- Fills the gap between an aircraft's fuselage and the wing above it, smooths the air there, and holds two electrical sockets that the wing plugs into.
- Datum: aft from the wing's leading edge, down from its chord plane.
- The wing's underside is that of a NACA 4415 section, 370 mm long. The fuselage roof lies 85 mm down at the front and 91 mm down at the rear on the centre line, and falls away to the sides.
- Two posts, each 50 mm wide and 10 mm thick, stand 93 and 255 mm aft and carry all wing loads.
- On each post rests a foot of the wing, 63 mm wide and 16.3 mm thick fore and aft, centred on the post. The feet reach 18 mm down.
- Cables come up through a 42 mm square hole in the roof, centred 52 mm aft.
- The sockets have 40 x 18 mm bodies, long side fore and aft, centred 212 mm aft and 13 mm to each side. Their flanges rest 40 mm down.
- Airspeed up to 100 km/h. The plugs are pushed in by hand.
- Ten a year.

Posts already carry the wing, so this part must not. I leave 0.3 mm between its top edge and the wing, and bond its foot to the roof.

The shape is a symmetrical streamlined sleeve, 360 mm long and about 116 mm at its widest, from 5 to 365 mm aft. The wing's rear foot decides the width: at its rear face, 263 mm aft, the sleeve is still about 65.6 mm wide inside, which clears the 63 mm foot by only 1.3 mm on each side.

Its top follows the wing and its foot the curved roof. Printed nylon takes both shapes with no tool, which suits ten a year. A 1 mm wall is enough for air loads.

A bridge 3 mm thick crosses the sleeve 40 mm below the chord plane. It has two windows of 40.4 x 18.4 mm for the sockets, with 7.6 mm of nylon between them, and takes the push of the plugs.

The part in build123d (millimetres):

```python
"""Wing seat.

x runs forward from the wing's leading edge, y to the left, z up from the seam of the fuselage (the pod); the wing's chord plane is at z = 265.
An aerofoil section has its own x, forward from its trailing edge.
"""

import math
from collections import namedtuple
from functools import cache
from build123d import *

ADD, CUT, KEEP = Mode.ADD, Mode.SUBTRACT, Mode.INTERSECT
UP, DOWN = 1, -1
Foil = namedtuple("Foil", "chord camber thickness")     # NACA four-digit section
Window = namedtuple("Window", "x y length width r")     # rounded opening: middle, sizes along x and y, corner radius
POD_Z = 148                     # seam of the pod's shells; like WING_Z, a height above the pod's belly
WING_Z = 413
BOND = 0.15                     # half the open gap under the wing
SEAM = 0.1                      # glue line in slots and at butt joints
DRAFT = 3                       # degrees, at the pod's seam
EDGE = 0.8                      # half the trailing edge's thickness
CHORD = 370
WING_FOIL = Foil(CHORD, 0.04, 0.15)     # NACA 4415
CABLE_WAY = (158, 14)                                                   # the wing's cable way, above the sockets: forward of its trailing edge, and up from its chord plane
POD_HALF_WIDTH, POD_HEIGHT = 155, 328
POD_NOSE, NOSE_CAP, COWL_SEAM, COWL_END = 740, 724, -380, -615
NECK_FOIL = Foil(360, 0, 0.32)
NECK_X = -365
NECK_PLUG_Y = 13
NECK_PLUG_Z = 225


def block(x0, x1, y0, y1, z0, z1, mode=ADD, r=0):
    """A box between limits, its upright edges rounded to r."""
    with BuildSketch(Plane.XY.offset(min(z0, z1)), mode=Mode.PRIVATE) as plan:
        with Locations(((x0 + x1) / 2, (y0 + y1) / 2)):
            if r:
                RectangleRounded(abs(x1 - x0), abs(y1 - y0), r)
            else:
                Rectangle(abs(x1 - x0), abs(y1 - y0))
    extrude(plan.sketch, abs(z1 - z0), mode=mode)


def windows(openings, z0=-200, z1=200, mode=CUT):
    """Openings cut along z."""
    with BuildSketch(Plane.XY.offset(z0), mode=Mode.PRIVATE) as plan:
        for w in openings:
            with Locations((w.x, w.y)):
                if w.length == w.width == 2 * w.r:
                    Circle(w.r)
                elif min(w.length, w.width) == 2 * w.r:
                    SlotOverall(max(w.length, w.width), 2 * w.r, rotation=90 * (w.width > w.length))
                else:
                    RectangleRounded(w.length, w.width, w.r)
    extrude(plan.sketch, z1 - z0, dir=(0, 0, 1), mode=mode)


def steps(a, b, count):
    return [a + (b - a) * k / count for k in range(count + 1)]


def foil_z(foil, u, side):
    half = 5 * foil.thickness * (0.2969 * u ** 0.5 - 0.126 * u - 0.3516 * u ** 2 + 0.2843 * u ** 3 - 0.1036 * u ** 4)
    mean = foil.camber * (1 - ((u - 0.4) / (0.4 if u < 0.4 else 0.6)) ** 2)
    return foil.chord * (mean + side * half) + side * EDGE * u


def foil_slope(foil, x, side):
    u = 1 - x / foil.chord
    return math.atan2(foil_z(foil, u, side) - foil_z(foil, u + 1e-9, side), 1e-9 * foil.chord)


def foil_points(foil, y, side, inset, back, front=math.inf):
    """One side of a section, from the leading edge or from x = front, to x = back."""
    points = []
    for t in steps(*(math.sqrt(max(1 - x / foil.chord, 0)) for x in (front, back)), 16):
        x = foil.chord * (1 - t * t)
        slope = foil_slope(foil, x, side)
        points.append(Vector(x + side * inset * math.sin(slope), y, foil_z(foil, t * t, side) - side * inset * math.cos(slope)))
    return points


def spline(points, **more):
    return Edge.make_spline(points, parameters=list(range(len(points))), **more)


def section(foil, y, inset=0, back=0):
    """A whole section, cut off square at x = back."""
    points = foil_points(foil, y, DOWN, inset, back)[:0:-1] + foil_points(foil, y, UP, inset, back)
    return Face(Wire([spline(points), Edge.make_line(points[-1], points[0])]))


def skirted(curve, z):
    """Half a section, carried on past the seam and closed at z."""
    a, b = curve @ 0, curve @ 1
    flare = (b - a).normalized() * abs(z) / 8
    corners = [b, Vector(b.X + flare.X, b.Y + flare.Y, z), Vector(a.X - flare.X, a.Y - flare.Y, z), a]
    return Wire([curve, *(Edge.make_line(p, q) for p, q in zip(corners, corners[1:]))])


def fair(distance, length, power):
    return math.sqrt(1 - abs(distance / length) ** power)


def pod_lines(x):
    """Half width, top, bottom and widest line (from the seam), the sides' draft, and the section's fullness."""
    belly, top = -POD_Z, POD_HEIGHT - POD_Z
    if x >= 0:
        f = fair(x, POD_NOSE + 0.6, 2.15)
        return POD_HALF_WIDTH * f, top * f, belly * f, 0, DRAFT, 2.35
    run = 25 - COWL_END
    rise = 75 * (min(x - COWL_SEAM, 0) / (COWL_END - COWL_SEAM)) ** 2
    return POD_HALF_WIDTH * fair(x, run, 3.6), top - 45 * (1 - fair(x, run, 2.5)), belly + 185 * (1 - fair(x, run, 3.4)), rise, DRAFT, 2.35


def hull_point(lines, x, angle, inset=0):
    """A point of the surface, or of one inset from it; the angle runs from the left side over the top."""
    now, ahead = lines(x), lines(x + 0.01)
    half, top, bottom = (now[k] - sign * inset * math.hypot(1, (ahead[k] - now[k]) / 0.01) for k, sign in enumerate((1, 1, -1)))
    mid, draft, n = now[3:]
    c, s = math.cos(math.radians(angle)), math.sin(math.radians(angle))
    r = (abs(c) ** n + abs(s) ** n) ** (-1 / n)
    rise = ((top if s > 0 else bottom) - mid) * r * abs(s)
    return Vector(x, (half - abs(rise) * math.tan(math.radians(draft))) * r * c, mid + rise)


def hull_curve(lines, x, side, inset):
    points = [hull_point(lines, x, side * angle, inset) for angle in steps(0, 180, 16)]
    rise = (points[8].Z - points[0].Z) * math.pi / 16
    lean = abs(rise) * math.tan(math.radians(lines(x)[4]))
    return spline(points, tangents=[Vector(0, -lean, rise), Vector(0, -lean, -rise)], scale=False)


def half_hull(lines, stations, side, inset=0, skirt=1):
    return Solid.make_loft([skirted(hull_curve(lines, x, side, inset), -side * skirt) for x in stations])


def to_nose(x0, x1, nose, count):
    """Stations that close up toward a nose."""
    return [x0 + (nose - x0) * math.sin(a) for a in steps(0, math.asin((x1 - x0) / (nose - x0)), count)]


@cache
def pod_body(side, inset=0, skirt=1):
    return half_hull(pod_lines, to_nose(COWL_SEAM - 10 - inset, NOSE_CAP + 2 + inset, POD_NOSE, 26), side, inset, skirt)


BOOM_WAY_X = CABLE_WAY[0] - CHORD
BOOM_PLUG = (40, 18)


def under_wing(z):
    extrude(Pos(-CHORD, 0, z) * section(WING_FOIL, -150, -2 * BOND), 300, dir=(0, 1, 0), mode=CUT)


def fairing(foil, x, z0, z1, wall):
    """A streamlined sleeve that reaches up to the wing's underside."""
    upright = Pos(x, 0, 0) * Rot(90, 0, 0)
    extrude(upright * section(foil, z0), z1 - z0, dir=(0, 0, 1))
    extrude(upright * section(foil, z0, wall, 8), z1 - z0, dir=(0, 0, 1), mode=CUT)
    under_wing(z1)


with BuildPart() as part:
    fairing(NECK_FOIL, NECK_X, 150, WING_Z - POD_Z, 1)
    with BuildPart():       # bridge for the wing's two sockets
        extrude(Pos(NECK_X, 0, 0) * Rot(90, 0, 0) * section(NECK_FOIL, NECK_PLUG_Z, 0.5, 8), 3, dir=(0, 0, -1))
        block(BOOM_WAY_X - 30, BOOM_WAY_X + 30, -60, 60, 0, 300, KEEP)
        windows([Window(BOOM_WAY_X, k * NECK_PLUG_Y, BOOM_PLUG[0] + 0.4, BOOM_PLUG[1] + 0.4, 3) for k in (1, -1)], 0, NECK_PLUG_Z)
    add(pod_body(UP, -SEAM), mode=CUT)

result = part.part
```
